A drone's 10 litre spray tank, 2,000 a year, hangs from four leg clamps that lie on it at z = 0 with M4 screws at x = ±139.6, y = ±51 and ±81 (nose toward -y); the 20 mm legs, which lean inward by 20 degrees toward the top, pass that height at x = ±174, y = ±66. On top it carries a 5.5 kg battery on a 198 x 236 mm plate with M4 screws at (0, -115) and (0, 143), in tabs that reach to y = -126 and 150, held by straps passing under the plate, below a body whose hatch cover hangs down to z = 157 and whose tail ends at y = 171. A threaded filler neck with a 94 mm spigot goes behind that tail and an outlet neck with a 48 mm spigot at (0, 20) underneath, and M4 screws also hold a pump on feet 58 x 77 mm apart, a six-screw radar in front and a cap tether behind; it must drain at 10 degrees nose-down and resist crop chemicals and sun.

UV-stabilised HDPE resists the chemicals. At 2,000 a year rotational moulding makes the hollow shape in one piece with a cheap tool, and the powder fuses round metal inserts. There are 21 blind M4 inserts, standing on pins in the mould. Each has a hexagon against turning and a waist against pulling out, and the 3 mm wall closes behind it, so no screw can leak. Moulded spacings scatter by some 1%, or 2.6 mm over the 258 mm between the battery plate's screws, and two round 4.5 mm holes in the plate would take up only 0.5. So the plate's designer is asked to make its front hole a slot of 4.5 x 9 mm along y, which takes up 2.5 either way, or 2.75 with the play of the rear hole. The rear one stays round, as its tab has only 1 mm to the rounded end of its niche.

The floor falls from all sides to a sump at the outlet; the spout's floor is level, and drains once the nose is down. From the nose it drops 24 mm in 89 mm, or 15 degrees, which leaves 5 at the required tilt. The sump's own floor, 70 mm square, is level too, and at that tilt keeps some 3 ml of the 10 litres in front of the outlet.

The top has a sunken bed for the battery plate, with three cross grooves 4 mm deep for the straps. Notches at the sides give the clamps level ledges. A spout carries the filler to y = 249, clear of the body's tail.

The two-part mould cannot free a thread, so the tank has plain flats there, and a router opens 94 and 48 mm holes for separate necks.

Nor can its two halves free the radar's recess, which faces 11 degrees upward below an 8 mm lip. The mould has a loose piece there, drawn off forward and square to the recess's floor, with its six pins, before the halves part. The pins of pump and tether also stand askew to the opening, so they are screws that are taken out from outside first.

The model, in FreeCAD:

```python
"""Tank. z = 0 is at its widest girth, 15 mm below the clamps' seats, from which the brief counts."""

import math
import FreeCAD as App
import Part
from FreeCAD import Vector

DRAFT = 1  # degrees, on mouldings
SKID_X = 288
SKID_Z = 14
LEG_Y, LEAN = 66, 20
FLANGE_T = 4
CLAMP_Z = 331
CLAMP_SCREWS = [(-33, 15), (-33, -15)]
TANK_Z, TANK_WALL, TANK_EDGE, TANK_BLEND = 312, 3, 6, 1.5
TANK_TOP, TANK_BROW, TANK_BED, TANK_BELLY = 60, 50, 38, -76
CHIN, CHEEK, FLANK, HIP, TAIL = (55, -174, -46), (130, -165, 0), (160, -132, 0), (160, 138, 0), (122, 182, 0)
KEEL, HEEL = (88, -104, TANK_BELLY), (0, 176, TANK_BELLY)
SUMP_Y, SUMP_Z, SUMP_HALF = 20, -100, 35  # the floor falls to the outlet from all sides, by 15 degrees from the nose
SUMP_FRONT, SUMP_REAR = ((SUMP_HALF, SUMP_Y + s * SUMP_HALF, SUMP_Z) for s in (-1, 1))
SHOULDER_X = 142
FACETS = ((CHIN, CHEEK, (0, -174, -46)), (CHEEK, FLANK, (SHOULDER_X, -124, TANK_TOP)), (FLANK, HIP, (SHOULDER_X, 0, TANK_TOP)),
          (HIP, TAIL, (SHOULDER_X, 124, TANK_TOP)), (TAIL, (0, 182, 0), (0, 172, TANK_TOP)), (FLANK, HIP, KEEL),
          (CHIN, (0, -174, -46), KEEL), (CHIN, CHEEK, KEEL), (CHEEK, FLANK, KEEL),
          (HIP, TAIL, (88, 130, TANK_BELLY)), (TAIL, (0, 182, 0), HEEL),
          (KEEL, (0, *KEEL[1:]), SUMP_FRONT), (KEEL, SUMP_FRONT, SUMP_REAR), (HEEL, SUMP_REAR, (0, *SUMP_REAR[1:])))  # three corners of each facet of the half at +x
BED_X, BED_END, BROW_Y = 102, 136, -105
NOTCH_X, NOTCH_W = 128, 52
LEDGE_Z = CLAMP_Z - FLANGE_T - TANK_Z
X, Z = Vector(1, 0, 0), Vector(0, 0, 1)


def pos(x, y, z=0):
    return App.Placement(Vector(x, y, z), App.Rotation())


def rot(axis, degrees):
    return App.Placement(Vector(0, 0, 0), App.Rotation(axis, degrees))


FRONT_SLOPE = math.atan2(CHEEK[1] - CHIN[1], CHEEK[2] - CHIN[2])
RADAR_DEPTH = 8
RADAR_PAD = pos(0, CHEEK[1]) * rot(X, 90 - math.degrees(FRONT_SLOPE)) * pos(0, 0, -RADAR_DEPTH)
RADAR_HOLES = [(s * x, h) for x, h in ((35, -35), (40, -11), (35, 13)) for s in (1, -1)]
FILLER_Y, SNOUT_R, SNOUT_TOP = 249, 66, 43
FILLER_D = 100
OUTLET_D = 54
NECK_SPIGOT = 6
TETHER_FOOT = 22
TANK_NUT_FLATS = 8
TANK_NUT_L = 10
TANK_NUT_WAIST = (6.8, -5, -7)  # diameter, from, to
PLATE_TAB = -126
PLATE_TAIL = (10, 150)  # the rear screw stands on this tab, in a niche behind the battery's stop
PLATE_SCREWS = [(0, -115), (0, 143)]
STRAP_ROWS = (-62, 12, 86)
STRAP_WAY = (184, 46, 4)  # grooves in the tank, in which the battery straps pass under the plate
PUMP_RUN = 58  # up the rear slope of the floor
PUMP_FEET = [(x, y) for x in (29, -29) for y in (33, -44)]


def slope(degrees):
    return math.tan(math.radians(degrees))


CLAMP_X = SKID_X - (CLAMP_Z - SKID_Z) * slope(LEAN)
CLAMP_SPOTS = [(s * (CLAMP_X + x), s * (leg + y)) for s in (1, -1) for leg in (-LEG_Y, LEG_Y) for x, y in CLAMP_SCREWS]
FLIP = rot(X, 180)
REAR_FALL = math.degrees(math.atan2(HEEL[2] - SUMP_Z, HEEL[1] - SUMP_REAR[1]))
PUMP_SEAT = pos(0, *SUMP_REAR[1:]) * rot(X, REAR_FALL) * pos(0, PUMP_RUN) * rot(Z, 180)
TETHER_Y = SNOUT_R - (TETHER_FOOT - TANK_NUT_FLATS) * slope(DRAFT)
TANK_NUTS = {  # in the tank's frame, z out of the wall
    "plate": [pos(x, y, TANK_BED) for x, y in PLATE_SCREWS],
    "clamp": [pos(x, y, LEDGE_Z) for x, y in CLAMP_SPOTS],
    "pump": [PUMP_SEAT * pos(x, y) * FLIP for x, y in PUMP_FEET],
    "radar": [RADAR_PAD * pos(x, y) * rot(Z, 30) for x, y in RADAR_HOLES],
    "tether": [pos(0, FILLER_Y + TETHER_Y, TETHER_FOOT) * rot(X, -90) * rot(Z, 30)],
}
TANK_NUT_SPOTS = [spot for spots in TANK_NUTS.values() for spot in spots]


def outline(points, radii):
    """A face through (x, z) points, each corner rounded by its radius."""
    corners = [Vector(x, 0, z) for x, z in points]
    bends = []
    for i, (corner, radius) in enumerate(zip(corners, radii)):
        before = (corners[i - 1] - corner).normalize()
        after = (corners[(i + 1) % len(corners)] - corner).normalize()
        half = before.getAngle(after) / 2
        reach = radius / math.tan(half)
        middle = corner + (before + after).normalize() * (radius / math.sin(half) - radius)
        bends.append((corner + before * reach, middle, corner + after * reach))
    edges = []
    for i, (start, middle, end) in enumerate(bends):
        edges.append(Part.LineSegment(bends[i - 1][2], start).toShape())
        if radii[i]:
            edges.append(Part.Arc(start, middle, end).toShape())
    return Part.Face(Part.Wire(edges))


def level(z):
    return pos(0, 0, z)


def mirrored(half):
    return [*half, *[(-x, y) for x, y in reversed(half)]]


def trimmed(solid, point, out):
    """Takes off all that lies beyond the plane through the point."""
    return solid.cut(Part.makeCylinder(1000, 1000, point, out)).Solids[0]


def tank_kernel():
    """The faceted hull, drawn in by the radius of its edges."""
    kernel = Part.makeBox(400, 500, TANK_TOP - SUMP_Z - 2 * TANK_EDGE, Vector(-200, -250, SUMP_Z + TANK_EDGE))
    for facet in FACETS:
        for side in (1, -1):
            a, b, c = (Vector(side * x, y, z) for x, y, z in facet)
            out = (b - a).cross(c - a).normalize()
            out = out * math.copysign(1, out.dot(a))
            if side > 0 or abs(out.x) > 1e-6:
                kernel = trimmed(kernel, a - out * TANK_EDGE, out)
    return kernel


def recess(corners, floor, inset, flare, radius=2):
    """A hollow in the tank that opens upward from its floor, with round corners; its back lies inset further in."""
    hollow = Part.makeBox(600, 600, 50 - radius, Vector(-300, -300, radius))
    corners = [Vector(x, y, radius) for x, y in corners]
    centre = (corners[0] + corners[2]) * 0.5
    tilt = math.radians(flare)
    for a, b in zip(corners, corners[1:] + corners[:1]):
        out = (b - a).cross(Z).normalize()
        out = out * math.copysign(1, out.dot(a - centre))
        hollow = trimmed(hollow, a - out * radius, out * math.cos(tilt) - Z * math.sin(tilt))
    return hollow.makeOffsetShape(radius + inset, 1e-4, inter=True).transformed(floor.toMatrix())


def tank_snout(inset):
    """The spout that carries the filler behind the body."""
    rows = ((TANK_BELLY + 8 + inset, 46, 1.05), (0, SNOUT_R, 1), (SNOUT_TOP - inset, SNOUT_R - SNOUT_TOP * slope(DRAFT), 1))
    half = [(r - inset * lean + (inset * 0.29 if z < 0 else 0), z) for z, r, lean in rows]
    radii = [30 - inset, 30 - inset, TANK_EDGE - inset]
    neck = outline(mirrored(half), radii + radii[::-1]).extrude(Vector(0, 150 - FILLER_Y, 0))
    section = outline([(0, half[0][1]), *half, (0, half[-1][1])], [0, *radii, 0])
    end = section.revolve(Vector(0, 0, 0), Z, 180)
    return neck.fuse(end).removeSplitter().translated(Vector(0, FILLER_Y, 0))


def tank_skin(inset):
    """The closed tank as a solid, drawn in by inset."""
    skin = tank_kernel().makeOffsetShape(TANK_EDGE - inset, 1e-4, inter=True)
    skin = skin.fuse(tank_snout(inset)).removeSplitter()
    seam = App.BoundBox(-68, 165, -70, 68, 185, 45)  # where the snout leaves the hull
    skin = skin.makeFillet(TANK_BLEND + inset, [e for e in skin.Edges if seam.isInside(e.BoundBox)])
    hollows = [
        recess(mirrored([(BED_X, -220), (BED_X, BED_END)]), level(TANK_BED), inset, 6),  # battery bed
        recess(mirrored([(PLATE_TAIL[0] + 5, y) for y in (BED_END - 20, PLATE_TAIL[1] + 3)]), level(TANK_BED), inset, 6),
    ]
    for y in STRAP_ROWS:
        hollows.append(recess(mirrored([(STRAP_WAY[0] / 2, y + s * STRAP_WAY[1] / 2) for s in (-1, 1)]), level(TANK_BED - STRAP_WAY[2]), inset, 10))
    hollows += [
        recess(mirrored([(200, -230), (200, BROW_Y)]), level(TANK_BROW), inset, 15),  # lower brows
        recess(mirrored([(58, -210), (52, PLATE_TAB - 6)]), level(TANK_BED - 5), inset, 20),  # finger room at the plate's tab
        recess(mirrored([(55, -80), (44, 23)]), RADAR_PAD, inset, 15),
        recess(mirrored([(13, 0), (13, 60)]), RADAR_PAD * level(0.5), inset, 15),  # way for the radar's cable
    ]
    for x in (1, -1):
        for y in (LEG_Y, -LEG_Y):
            corners = [(x * NOTCH_X, y - NOTCH_W / 2), (x * 190, y - NOTCH_W / 2), (x * 190, y + NOTCH_W / 2), (x * NOTCH_X, y + NOTCH_W / 2)]
            hollows.append(recess(corners, level(LEDGE_Z), inset, 3))
    for hollow in hollows:
        skin = skin.cut(hollow)
    return skin.removeSplitter()


def tank_nut_body():
    """A blind insert from outside: its hexagon keeps it from turning, and its waist from pulling out"""
    nut = hexagon(TANK_NUT_FLATS, 0).extrude(Vector(0, 0, -TANK_NUT_L))
    d, start, end = TANK_NUT_WAIST
    ring = Part.makeCylinder(TANK_NUT_FLATS, start - end, Vector(0, 0, end))
    ring = ring.cut(Part.makeCylinder(d / 2, start - end, Vector(0, 0, end)))
    return nut.cut(ring)


def tank_outside():
    """What the mould and the inserts on its pins leave free."""
    nut = tank_nut_body()
    return tank_skin(0).cut([nut.transformed(spot.toMatrix()) for spot in TANK_NUT_SPOTS])


def tank_room():
    """The liquid's room; the wall closes over each insert"""
    radius, tip = TANK_NUT_FLATS / 2 + TANK_WALL, -TANK_NUT_L - TANK_WALL
    profile = [(0, 0), (radius + 1.7, 0), (radius + 1.7, 0.5 - TANK_WALL), (radius + 0.5, -0.7 - TANK_WALL), (radius + 0.3, tip), (0, tip)]
    boss = outline(profile, [0, 0, 0, 0, TANK_WALL, 0]).revolve(Vector(0, 0, 0), Z, 360)
    return tank_skin(TANK_WALL).cut([boss.transformed(spot.toMatrix()) for spot in TANK_NUT_SPOTS])


def hexagon(flats, z):
    radius = flats / 2 / math.cos(math.radians(30))
    angles = [math.radians(60 * (i % 6)) for i in range(7)]
    return Part.Face(Part.makePolygon([Vector(radius * math.cos(a), radius * math.sin(a), z) for a in angles]))


tank = tank_outside().cut(tank_room())
tank = tank.cut(Part.makeCylinder((FILLER_D - NECK_SPIGOT) / 2, TANK_WALL + 1, Vector(0, FILLER_Y, SNOUT_TOP - TANK_WALL - 1)))
tank = tank.cut(Part.makeCylinder((OUTLET_D - NECK_SPIGOT) / 2, TANK_WALL + 1, Vector(0, SUMP_Y, SUMP_Z)))

result = tank
Part.show(result)
```
